A loose 1.5 mm steel plate carries the reaction of a brake's return spring, and this small piece stops it turning on the bicycle frame. The plate has a 2.4 mm hole. Its back lies 1.2 mm in front of the frame's face, where a hole 2.2 mm wide and 5 mm deep lines up with it. The joint to the plate is permanent.

In front of the plate sits a plastic cover whose floor is 1.4 mm thick, with a 3.6 mm hole on the same axis. Use that hole to keep the cover from turning too, but don't stand proud of the floor, because the spring moves just in front. The side load is 105 N at the frame's hole, steady, in wet and salt. Quantity: 600,000 a year.

It is a stepped rivet, cold headed from C10C, which upsets easily, and zinc plated.

From the back, a 2 mm shank, 4.5 mm long, enters the frame's hole by 4.1 mm with 0.2 mm of play; its tip is rounded to find the hole. Next comes a collar 3.6 mm across and 0.8 mm thick, which seats on the plate and stays 0.4 mm clear of the frame. A 2.3 mm spigot passes through the plate.

The front end is riveted over to a head 3.4 mm across and 1.2 mm high. That head fits the cover's hole with 0.2 mm of play and ends 0.2 mm below the floor's front, so the one upset both fastens the pin and keys the cover.

Shear in the shank is 105 / 3.14 ≈ 33 MPa. With contact at the hole's mouth, bending at the collar adds 105 × 0.4 / 0.785 ≈ 54 MPa.

The part in CadQuery (millimetres):

```python
"""Anchor pin, drawn as riveted into the anchor plate; the shank enters the frame's hole.

Z = 0 is the plate's front face, and Z runs back toward the frame.
"""

import cadquery as cq

ANCHOR_PLATE_T = 1.5
PIN_D = 2
PIN_L = 4.5
PIN_COLLAR, PIN_HEAD = (3.6, 0.8), (3.4, 1.2)  # diameter, height
PIN_SPIGOT_D = 2.3

(d, h), r, spigot, collar, top = PIN_HEAD, PIN_D / 2, PIN_SPIGOT_D / 2, PIN_COLLAR[0] / 2, ANCHOR_PLATE_T + PIN_COLLAR[1]
pin = (
    cq.Workplane("XZ")
    .moveTo(0, -h)
    .lineTo(d / 2, -h)
    .lineTo(d / 2, 0)
    .lineTo(spigot, 0)
    .lineTo(spigot, ANCHOR_PLATE_T)
    .lineTo(collar, ANCHOR_PLATE_T)
    .lineTo(collar, top - 0.2)
    .tangentArcPoint((collar - 0.2, top), relative=False)
    .lineTo(r + 0.2, top)
    .tangentArcPoint((r, top + 0.2), relative=False)
    .lineTo(r, top + PIN_L - 0.3)
    .tangentArcPoint((r - 0.3, top + PIN_L), relative=False)
    .lineTo(0, top + PIN_L)
    .close()
    .revolve(360, (0, 0), (0, 1))
)

result = pin
```
